- Marks the zero point of a carriage on a floor track: an inductive switch on the carriage passes over it.
- Foot: the flat top of a cross tie, 150 mm wide along the track, 200 mm above the floor.
- Switch: M18, looking down, range 8 mm. Its face passes 364 mm above the floor, 340 mm to one side of the track's middle, and its thread allows adjustment.
- A moving striker sweeps past, from 290 mm off the middle inward and as low as 225 mm above the floor.
- No working load; dust and spatter.
- 200 a year.

The switch needs a piece of steel a few millimetres under its face, always in the same place. A plain upright does that: S235 flat, 40 x 10, sawn to 160 mm and welded to the tie. Its top comes to 360 mm, which leaves a 4 mm gap, half the switch's range.

The 40 mm side lies along the track, so the signal lasts longer than the 18 mm face is wide and its edge gives a clear zero. The 10 mm side lies across, which keeps the vane 45 mm clear of the striker. The drawback is that the edge is narrower than the switch's face, which shortens the range. The gap may have to be closed at the switch's thread, and this is to be tested.

The part in build123d (millimetres):

```python
"""Home vane, drawn lying along x about its middle. In place x points up from the tie, and y lies along the track."""

from build123d import *

PITCH = {3: 0.5, 4: 0.7, 5: 0.8, 6: 1, 8: 1.25, 10: 1.5, 12: 1.75, 16: 2, 18: 1, 19: 1, 20: 2.5, 22: 1.5, 24: 3, 30: 1.5, 36: 1.5}
LEAD_IN = 0.5
TIE_H = 100
TIE_TOP = 200
POST_H = 250
VANE = (65, 40, 10)
HOME_VANE_W = 40  # upright on the last tie but one, where the track axis finds its zero
DOWN = (Align.CENTER, Align.CENTER, Align.MAX)


def machine(cuts):
    """Takes the features out of the part that is being built."""
    for c in cuts:
        if c.kind in ("face", "back", "flat", "window"):
            with BuildSketch() as shape:
                if c.length:
                    RectangleRounded(c.length, c.d, 6)
                else:
                    Circle(c.d / 2)
                if c.keep:
                    Circle(c.keep / 2, mode=Mode.SUBTRACT)
            tool = extrude(shape.sketch, amount=-c.depth if c.kind == "window" else c.depth, mode=Mode.PRIVATE)
            with Locations(*c.places):
                add(tool, mode=Mode.SUBTRACT)
            continue
        with Locations(*c.places):
            Cylinder(c.d / 2, c.depth, align=DOWN, mode=Mode.SUBTRACT)
            if c.kind == "tap":
                Cylinder((c.d - PITCH[c.d]) / 2, c.depth + 3 * PITCH[c.d], align=DOWN, mode=Mode.SUBTRACT)
            if c.kind == "dimple":
                with Locations((0, 0, -c.depth)):
                    Cone(0, c.d / 2, 0.3 * c.d, align=DOWN, mode=Mode.SUBTRACT)
            if c.kind == "seat":
                Cone(c.d / 2 - LEAD_IN, c.d / 2 + LEAD_IN, 2 * LEAD_IN, align=DOWN, mode=Mode.SUBTRACT)


def polygon(points, radius=0):
    """A sketch through the points. A point's third number, or else radius, rounds its corner."""
    turn = sum(a[0] * b[1] - a[1] * b[0] for a, b in zip(points, [*points[1:], points[0]]))
    with BuildSketch() as shape:
        Polygon(*[p[:2] for p in (points if turn > 0 else points[::-1])], align=None)
        for p in points:
            if r := (p[2] if len(p) > 2 else radius):
                fillet(shape.vertices().sort_by_distance((*p[:2], 0))[0], r)
    return shape.sketch


def rectangle(w, h, radius=0):
    return polygon([(-w / 2, -h / 2), (w / 2, -h / 2), (w / 2, h / 2), (-w / 2, h / 2)], radius)


POST_Z = TIE_TOP - TIE_H + POST_H / 2
VANE_Z = POST_Z + POST_H / 2
HOME_VANE_H = VANE_Z + VANE[2] - TIE_TOP
section = rectangle(HOME_VANE_W, VANE[2])
length = HOME_VANE_H
cuts = ()

with BuildPart() as part:
    extrude(Plane.YZ * section, amount=length / 2, both=True)
    machine(cuts)

result = part.part
```
